Staff look at a fuse link through this sliding cover in the lid of a fuse switch. Slid 8 mm down, it lets them test the live link with 4 mm probes. A 12 mm test finger must stay out. The link gives off 23 W.

Sizes in mm: X and Y from the middle of the link, depth from the lid's front face.

- Lid: opening 48 wide, from Y 74 down through the lower edge at Y -80. Its frame is 2.5 thick, with room behind to X ±27 between Y -47 and 64.
- Retainer, fitted from behind after the cover: face at depth 2.5. Pockets to depth 5 run outward from X ±21.25, at Y 0 to 21.25 and -46.5 to -28.75. Its link openings leave 1 more behind the cover. The lowest, from Y -75 to -59, is 43 wide; below it a recess in the retainer's face, 1 deep and within X ±6, runs on to Y -80.
- Detent: sprung tooth on the retainer, Y 19.5, X 4 to 8, 1 high, 45° flanks.
- Test points: X 0, Y 55, 33, -33 and -54.

We need 90,000 a year.

The cover must be seen through, slide 8 mm and admit a probe but no finger. Smoked polycarbonate shows the link, and the V0 grade stops burning by itself, which matters beside a live link. At 90,000 a year it is injection moulded.

The pane is 47.5 mm wide, which leaves 0.25 mm a side, and 2.3 mm thick, so it lies flush with the lid and 0.2 mm clear of the retainer. Four runners reach about 1.6 mm behind the lid's frame, so the cover cannot fall out forward. The ends of their pockets stop it after 8 mm.

The cross rib behind the pane, at Y -64 to -62, is 42 mm long (X ±21). The retainer's opening in which it slides is 43 mm wide, and a rib as long as that would have no side play and could jam. The shorter rib leaves 0.5 mm a side, and 0.25 mm when the pane rests against the lid.

Four probe holes sit 8 mm above the test points and meet them when the cover is down. They taper from 6 mm at the front to about 5 mm, which guides a 4 mm tip.

Two notches 8 mm apart fit the sprung tooth, so it rests unbent in both positions. Ribs 0.8 mm high run across the slide direction on the right half, for the thumb. Nothing is undercut, so a plain two-part mould is enough.

The part in CadQuery (millimetres):

```python
"""Window. The lid's front face is at Z 110; depth runs from there toward lower Z."""

import math

import cadquery as cq

WALL = 2.5
PLAY = 0.25
DRAFT = 0.5
BARB = 0.8
LID_Z = (74.5, 110)
CHIN_Y = -80
FRONT, FRAME_Z = LID_Z[1], LID_Z[1] - WALL
OPENING_X = 24
OPENING_Y = 74
TOOTH_H = 1.3
PANE_Z, WINDOW_TRAVEL = FRAME_Z + 0.2, 8
PROBE_Y, PROBE_D, PROBE_LEAD, SEAL_Y, SEAL_D = (63, 41, -25, -46), 6, 10, -66.5, (2.5, 6)
GRIP_Y, GRIP_RIBS, GRIP_H = (16, 32.5), 12, 0.8
RUNNER_X, RUNNER_Y, RUNNER_Z = (21.5, 25.6), ((8, 21), (-38.5, -29)), (105.6, 107.3)
PROBE_PAD, PANE_RIB_Y = ((4, 34.5), (7, 44), (2, 46.5)), (-64, -62)
PANE_RIB_X = 21  # leaves 0.5 a side in the retainer's opening, which is 43 wide
LEAF_Y = (18, 21)
LEAF_TOOTH_X = 6
LEAF_TOOTH_L = 4


def symmetric(half):
    """The corners of an outline, from those of its right half going up."""
    return [*half, *[(-x, y) for x, y in reversed(half)]]


def block(xs, ys, zs):
    """A box over three spans."""
    return cq.Workplane("XY", origin=(xs[0], ys[0], zs[0])).box(
        xs[1] - xs[0], ys[1] - ys[0], zs[1] - zs[0], centered=False
    )


x = OPENING_X - PLAY
window = block((-x, x), (CHIN_Y, OPENING_Y - 0.1), (PANE_Z, FRONT))

# Runners that reach behind the lid's frame
for ys in RUNNER_Y:
    runner = block((RUNNER_X[0], x), ys, (RUNNER_Z[0], PANE_Z)).union(
        block((x, RUNNER_X[1]), ys, RUNNER_Z)
    )
    window = window.union(runner).union(runner.mirror("YZ"))

back = cq.Workplane("XY", origin=(0, 0, PANE_Z))
window = (
    window.union(back.polyline(symmetric(PROBE_PAD)).close().extrude(-0.8))
    .union(block((-PANE_RIB_X, PANE_RIB_X), PANE_RIB_Y, (PANE_Z - 0.8, PANE_Z)))
    .union(
        cq.Workplane("XY", origin=(0, SEAL_Y, PANE_Z)).circle(SEAL_D[1] / 2).extrude(-0.8)
    )
)

# Ribbed thumb pad
step = (GRIP_Y[1] - GRIP_Y[0]) / GRIP_RIBS
foot = (step - 0.1) / 2
crest = foot - GRIP_H / math.tan(math.radians(65))
grip = cq.Workplane("YZ")
for i in range(GRIP_RIBS):
    y = GRIP_Y[0] + (i + 0.5) * step
    grip = grip.polyline(
        [
            (y - foot, FRONT),
            (y + foot, FRONT),
            (y + crest, FRONT + GRIP_H),
            (y - crest, FRONT + GRIP_H),
        ]
    ).close()
window = window.union(grip.extrude(x))

# Probe holes: with the window slid down they stand over the link's lugs and blades
window = (
    window.copyWorkplane(cq.Workplane("XY", origin=(0, 0, FRONT)))
    .pushPoints([(0, y) for y in PROBE_Y])
    .circle(PROBE_D / 2)
    .cutBlind(RUNNER_Z[0] - FRONT, taper=PROBE_LEAD)
    .copyWorkplane(cq.Workplane("XY", origin=(0, 0, FRONT)))
    .pushPoints([(0, SEAL_Y)])
    .circle(SEAL_D[0] / 2)
    .cutBlind(RUNNER_Z[0] - FRONT, taper=DRAFT)
)

# Detent notches, with flanks at 45 degrees
length = LEAF_TOOTH_L + 2
notches = [(sum(LEAF_Y) / 2 + way, PANE_Z + BARB - TOOTH_H) for way in (0, WINDOW_TRAVEL)]
window = window.cut(
    cq.Workplane("YZ", origin=(LEAF_TOOTH_X - length / 2, 0, 0))
    .pushPoints(notches)
    .polygon(4, 2 * math.sqrt(2))
    .extrude(length)
    .edges("|X")
    .fillet(0.3)
)

result = window
```
